The shell of a mains-powered servo drive slides over its base from the front. Datum: front lower left corner; x right, y back, z up, in mm. Pairs are (x,z).
- Base: M3 screws at x=50, 75, y=198.5, above and below; back plate at y=204, hung by M5 screws at x=12, 88, z=-6.5, 188, driven from the front.
- Terminals: strip x=6–24, z=14.4–145.6, 13 screws from z=20 at 10 pitch, heads at y=14; wires leave leftward.
- Terminal door 33×138: hinge x=4, y=4, 2.4 mm pins, snaps shut: an arm at each end, x=12–18, hooks in at y=12.
- Flap 42×30, top right: hinge y=4, z=176; its eye, bore 2.6, at x=88–89.7; stays shut or open.
- Under the flap: digits 29×10 at (75,166.5), keys at z=155.5, x=64.5–85.5 by 7; board y=15, on 2.2 mm tapping screws at (50.5,160) (92.5,155.5).
- D-subs, high density: 15 poles, flange 12.5×31, at (86.7,40); 44 poles, flange 12.5×53, at (86.7,84.2); jack 13.4×32 at (86.3,129.5), lamp 3 at (8,158).
- Earth feet below: x=45, 55, y=40.
- Air: 45 m³/h upward, x=3–40, y=42–163; capacitors at x=53–93, y=126.5–198.5 need vents too.
- IP20, self-extinguishing; 3,000 yearly.

A deep box with hinges, windows and vents is one moulding at this volume. PC-ABS V0 is tough enough for snaps, and puts itself out.

The walls are 2.5 mm. A long core leaves through the open back, so the sides lean 0.5° and the case is 1.8 mm wider on each side at the rear. Slides above and below form the 4 mm vents. In the fans' air path, 19 slots of 32 mm give about 2,370 mm², so the air passes at some 5 m/s.

The terminal bay is 20 mm deep. At its left edge, 3 mm teeth stand between the wires and leave slots of about 7 mm, too narrow for a finger. Fingers of the core reach through slots behind the hinge pins and catches, so these need no slides; steel meets steel there at a lean of 3°. A square cam in the flap's niche holds the flap shut or open.

CAD program (CadQuery, mm):

```python
"""Case."""

import math
import cadquery as cq

DRIVE_W, DRIVE_H = 100, 180
CASE_D = 204
WALL = 2.5
CASE_DRAFT = 0.5
CORNER_R, SHUT_OFF = WALL / 2, 3  # the case's inside corners; degrees of lean wherever a mould's steel shuts on steel
BEVEL = (4.5, 2.5)  # on the face's right edge
BAY_W, BAY_Z, BAY_FLOOR, BAY_BEVEL = 33.5, (11, 149), 20, 3  # terminal bay
NICHE_X, NICHE_Z, NICHE_FLOOR = 57.2, 149.7, 8  # display niche
LID_T = 1.5
PIN_D = 2.4
PIN_L = 1.8
COVER_AXIS, FLAP_AXIS = (4, 4), (4, 176)  # x, y of the terminal cover's pins; y, z of the flap's
COVER_REST_X = 26
KNUCKLE_X = (90, 95)
HOOD_Y, HOOD_H = 9.5, 1.2  # roofs the slot behind each of the terminal cover's pins, beyond the swing of its edge
CATCH_XS = (12, 18)
CATCH_Y = 12
COMB_X, COMB_Y, COMB_TOOTH = (0.3, 2.5), 10.8, 3  # leaves slots of 7 for the wires, too narrow for a finger
DETENT_X, DETENT_PRESS, DETENT_R = (78, 81), 0.2, 1.5  # a square cam that bows the flap and holds it shut or open
LAMP_AT, LAMP_SEAT = (8, 158), 4.5
SOCKET_X = 86.7
JACK_Z = 129.5
JACK = (13.4, 32)
DSUB_WINDOWS, DSUB_WINDOW_X, DSUB_FOOT = ((22.7, 55.8), (57.3, 112)), (78, 95), 6.3
DIGITS_AT, DIGITS = (75, 166.5), (29, 10)
KEY_XS, KEY_Z = (64.5, 71.5, 78.5, 85.5), 155.5
DISPLAY_Y = 15
DISPLAY_SCREWS = ((50.5, 160), (92.5, 155.5))
VENT, VENT_YS = (32, 4), [43.25 + 6.5 * k for k in range(23)]
BAY_VENTS = [(72, y) for y in VENT_YS[-10:]]  # under and over the capacitors
INLETS, OUTLETS = ([(x, y) for y in VENT_YS] + BAY_VENTS for x in (20, 23))  # under the fins, over the fans
CASE_SCREW_XS, CASE_SCREW_Y = (50, 75), CASE_D - 5.5  # clear of the hanging screws and their driver
TAB_X = (40, 60)
EARTH_XS = (45, 55)
FOOT_Y = 40
CONTROL_X = SOCKET_X + DSUB_FOOT  # the control board's parts face left, so that its sockets have their wide side there
TERMINAL_X = 15
TERMINAL_ZS = [140 - 10 * k for k in range(13)]
BARRIER_ZS = [z - 5 for z in TERMINAL_ZS] + [TERMINAL_ZS[0] + 5]


def front(y):
    """Parallel to the drive's face, y behind it: u is x, v is z, and a negative amount runs toward the back."""
    return cq.Workplane("XZ", origin=(0, y, 0))


def side(x):
    """Parallel to the drive's deck and boards: u is y, v is z."""
    return cq.Workplane("YZ", origin=(x, 0, 0))


def panel(xs, zs, y, radius=0):
    """A rectangle from xs[0] to xs[1] and from zs[0] to zs[1], y behind the face."""
    sketch = cq.Sketch().rect(xs[1] - xs[0], zs[1] - zs[0])
    if radius:
        sketch = sketch.vertices().fillet(radius).reset()
    return cq.Workplane("XZ", origin=(sum(xs) / 2, y, sum(zs) / 2)).placeSketch(sketch)


def spread(xs, zs, y, back, draft=CASE_DRAFT, radius=0):
    """A block that measures xs by zs at the depth y and widens by its draft as far as the depth back."""
    grow = (back - y) * math.tan(math.radians(draft))
    wide = panel((xs[0] - grow, xs[1] + grow), (zs[0] - grow, zs[1] + grow), back, radius + grow if radius else 0)
    return wide.extrude(back - y, taper=draft)


def upright(corners, z, height):
    """A prism over the (x, y) corners, from z upward."""
    return cq.Workplane("XY", origin=(0, 0, z)).polyline(corners).close().extrude(height)


def cone(r_back, r_front, height, at, y):
    """A cone that stands at the depth y and points toward the face."""
    return cq.Workplane(obj=cq.Solid.makeCone(r_back, r_front, height, cq.Vector(at[0], y, at[1]), cq.Vector(0, -1, 0)))


def recess(xs, zs, depth, radius):
    """A drafted pocket in the face, rounded at its floor."""
    return (
        cq.Workplane("ZX", origin=(sum(xs) / 2, 0, sum(zs) / 2))
        .rect(zs[1] - zs[0], xs[1] - xs[0])
        .extrude(depth, taper=CASE_DRAFT)
        .faces(">Y")
        .edges()
        .fillet(radius)
    )


def case_skin():
    """The outside of the case, with terminal bay, display niche and the ledges that the covers and their pins lie on."""
    skin = (
        spread((0, DRIVE_W), (0, DRIVE_H), 0, CASE_D, radius=1.5)
        .cut(upright([(DRIVE_W - BEVEL[0], 0), (DRIVE_W + BEVEL[0], 2 * BEVEL[1]), (DRIVE_W + BEVEL[0], 0)], -1, DRIVE_H + 2))
        .cut(recess((-10, BAY_W), BAY_Z, BAY_FLOOR, CORNER_R))
        .cut(upright([(BAY_W + BAY_BEVEL, 0), (BAY_W - 1, BAY_BEVEL + 1), (BAY_W - 1, 0)], BAY_Z[0] + 0.1, BAY_Z[1] - BAY_Z[0] - 0.2))
        .cut(recess((NICHE_X, DRIVE_W + 10), (NICHE_Z, DRIVE_H + 10), NICHE_FLOOR, CORNER_R))
    )
    seat, half = COVER_AXIS[1] + PIN_D / 2 + 0.1, PIN_D / 2
    for zs in ((BAY_Z[0] - 1, BAY_Z[0] + 1.8), (BAY_Z[1] - 1.8, BAY_Z[1] + 1)):
        skin = skin.union(spread((COVER_AXIS[0] - half, COVER_AXIS[0] + 5), zs, seat, BAY_FLOOR))  # bears the pin's lug, and stops the open cover
        skin = skin.union(spread((COVER_REST_X - half, COVER_REST_X + half), zs, LID_T, BAY_FLOOR))
    for zs in ((BAY_Z[0] - 1, BAY_Z[0] + HOOD_H), (BAY_Z[1] - HOOD_H, BAY_Z[1] + 1)):
        skin = skin.union(spread((COVER_AXIS[0] - half - HOOD_H, COVER_AXIS[0]), zs, HOOD_Y, BAY_FLOOR))
    skin = skin.cut(
        upright(
            [(COVER_AXIS[0] + 0.2, seat), (COVER_AXIS[0] - half - 0.05, seat), (COVER_AXIS[0] - half - 0.05, seat + 0.45)],
            BAY_Z[0] - 1,
            BAY_Z[1] - BAY_Z[0] + 2,
        )
    )
    skin = skin.union(panel((NICHE_X - 1, NICHE_X + 1.8), (FLAP_AXIS[1] - half, FLAP_AXIS[1] + half), seat).extrude(seat - NICHE_FLOOR))
    y, z = FLAP_AXIS
    knuckle = (
        side(KNUCKLE_X[0])
        .moveTo(NICHE_FLOOR, z - 2.3)
        .lineTo(y, z - 2.3)
        .threePointArc((y - 2.3, z), (y, z + 2.3))
        .lineTo(NICHE_FLOOR, z + 2.3)
        .close()
        .extrude(KNUCKLE_X[1] - KNUCKLE_X[0])
    )
    flat = FLAP_AXIS[0] - LID_T + DETENT_PRESS
    near, low, top = FLAP_AXIS[0] - flat, FLAP_AXIS[1] - flat, FLAP_AXIS[1] + flat
    detent = (
        side(DETENT_X[0])
        .moveTo(NICHE_FLOOR, low - 0.2)
        .lineTo(near, low)
        .lineTo(near, top - DETENT_R)
        .tangentArcPoint((near + DETENT_R, top), relative=False)
        .lineTo(NICHE_FLOOR, top)
        .close()
        .extrude(DETENT_X[1] - DETENT_X[0])
    )
    skin = skin.union(knuckle).union(detent)
    for z in BARRIER_ZS:
        tooth = panel(COMB_X, (z - COMB_TOOTH / 2, z + COMB_TOOTH / 2), BAY_FLOOR, 0.6)
        skin = skin.union(tooth.extrude(BAY_FLOOR - COMB_Y, taper=1))
    return skin


def case_hollow():
    """The plain, drafted room between the case's four walls."""
    return spread((WALL, DRIVE_W - WALL), (WALL, DRIVE_H - WALL), WALL, CASE_D, radius=CORNER_R + 0.05)


def core_finger(xs, zs, start, bare, floor):
    """The slot behind a pin or catch, through to the inside: it widens by the shut-off's lean as far as it lies bare, and by the draft from there on."""
    lean = (bare - start) * math.tan(math.radians(SHUT_OFF))
    root = spread((xs[0] - lean, xs[1] + lean), (zs[0] - lean, zs[1] + lean), bare, floor + 2 * WALL)
    return spread(xs, zs, start, bare, SHUT_OFF).union(root).intersect(case_hollow())


def case_room():
    """The inside of the case, with its bosses left standing, and the slots that take the covers' pins and catches."""
    inner = DRIVE_W - WALL
    room = (
        case_hollow()
        .cut(recess((-10, BAY_W + WALL), (BAY_Z[0] - WALL, BAY_Z[1] + WALL), BAY_FLOOR + WALL, CORNER_R + WALL))
        .cut(recess((NICHE_X - WALL, DRIVE_W + 10), (NICHE_Z - WALL, DRIVE_H + 10), NICHE_FLOOR + WALL, CORNER_R + WALL))
    )
    on_wall = lambda p: min(p.x, p.y, p.z, DRIVE_W - p.x, DRIVE_H - p.z) < WALL + 0.01
    room = (
        room.edges()
        .filter(lambda edge: edge.BoundingBox().ymax < CASE_D - 1 and on_wall(edge.Center()))
        .fillet(CORNER_R)
        .cut(upright([(inner - 1.5, WALL), (inner + 1.5, WALL + 1.7), (inner + 1.5, WALL)], 0, DRIVE_H))
        .cut(
            upright(
                [(BAY_W + WALL + 1.5, WALL), (BAY_W + WALL - 1, 2 * WALL), (BAY_W + WALL - 1, WALL)],
                BAY_Z[0] - 1,
                BAY_Z[1] - BAY_Z[0] + 2,
            )
        )
    )
    for at in DISPLAY_SCREWS:
        room = room.cut(cone(2.3, 2.5, DISPLAY_Y - WALL, at, DISPLAY_Y))
        room = room.union(cone(0.9, 0.85, 5.7, at, DISPLAY_Y))
    room = room.cut(cone(3, 3.1, LAMP_SEAT - WALL, LAMP_AT, LAMP_SEAT))
    start, half, through = COVER_AXIS[1] - PIN_D / 2 - 0.1, PIN_D / 2 + 0.05, WALL + CORNER_R + 1
    for xs, y, bare in (((COVER_AXIS[0] - half, COVER_AXIS[0] + half), start, HOOD_Y), ((CATCH_XS[0] - 1, CATCH_XS[1] + 3), CATCH_Y, BAY_FLOOR)):
        lean = y * math.tan(math.radians(CASE_DRAFT)) + 0.035
        for zs in ((BAY_Z[0] - through, BAY_Z[0] + lean), (BAY_Z[1] - lean, BAY_Z[1] + through)):
            room = room.union(core_finger(xs, zs, y, bare, BAY_FLOOR))
    zs = (FLAP_AXIS[1] - half, FLAP_AXIS[1] + half)
    room = room.union(core_finger((NICHE_X - through, NICHE_X + 0.06), zs, start, NICHE_FLOOR, NICHE_FLOOR))
    room = room.union(core_finger((KNUCKLE_X[0] - PIN_L - 1, KNUCKLE_X[0]), zs, FLAP_AXIS[0], NICHE_FLOOR, NICHE_FLOOR))  # under the knuckle's pin
    return room


def case_windows():
    """The openings in the face."""
    (x, z), (w, h) = DIGITS_AT, (DIGITS[0] + 0.8, DIGITS[1] + 0.8)
    windows = front(NICHE_FLOOR).pushPoints([(key_x, KEY_Z) for key_x in KEY_XS]).circle(2.1).extrude(-WALL)
    for opening in (
        *[panel(DSUB_WINDOW_X, zs, 0, 0.4) for zs in DSUB_WINDOWS],
        panel((CONTROL_X - JACK[0] - 0.4, CONTROL_X + 0.4), (JACK_Z - JACK[1] / 2 - 0.3, JACK_Z + JACK[1] / 2 + 0.3), 0, 0.3),
        panel((TERMINAL_X - 9.5, TERMINAL_X + 9.5), (TERMINAL_ZS[-1] - 6.3, TERMINAL_ZS[0] + 6.3), BAY_FLOOR, 0.5),
        panel((x - w / 2, x + w / 2), (z - h / 2, z + h / 2), NICHE_FLOOR, 0.4),
    ):
        windows = windows.union(opening.extrude(-WALL))
    lamp = front(0).center(*LAMP_AT).circle(1.52).extrude(-LAMP_SEAT)
    return windows.union(lamp.union(cone(1.5, 2.4, 0.9, LAMP_AT, 0.9)))


def case_vents(top):
    """The slots and screw holes in the case's top or bottom."""
    vents = (
        cq.Workplane("XY", origin=(0, 0, DRIVE_H - WALL if top else -WALL))
        .pushPoints(OUTLETS if top else INLETS)
        .slot2D(*VENT)
        .pushPoints([(x, CASE_SCREW_Y) for x in CASE_SCREW_XS])
        .circle(1.7)
    )
    if not top:
        vents = vents.pushPoints([(sum(TAB_X) / 2, FOOT_Y)]).slot2D(EARTH_XS[1] - EARTH_XS[0] + 9.5, 9.5)
    return vents.extrude(2 * WALL)


case = case_skin().cut(case_room()).cut(case_windows())
for top in (True, False):
    case = case.cut(case_vents(top))
case = case.union(side(KNUCKLE_X[0]).center(*FLAP_AXIS).circle(PIN_D / 2).extrude(PIN_L, both=True))

result = case
```
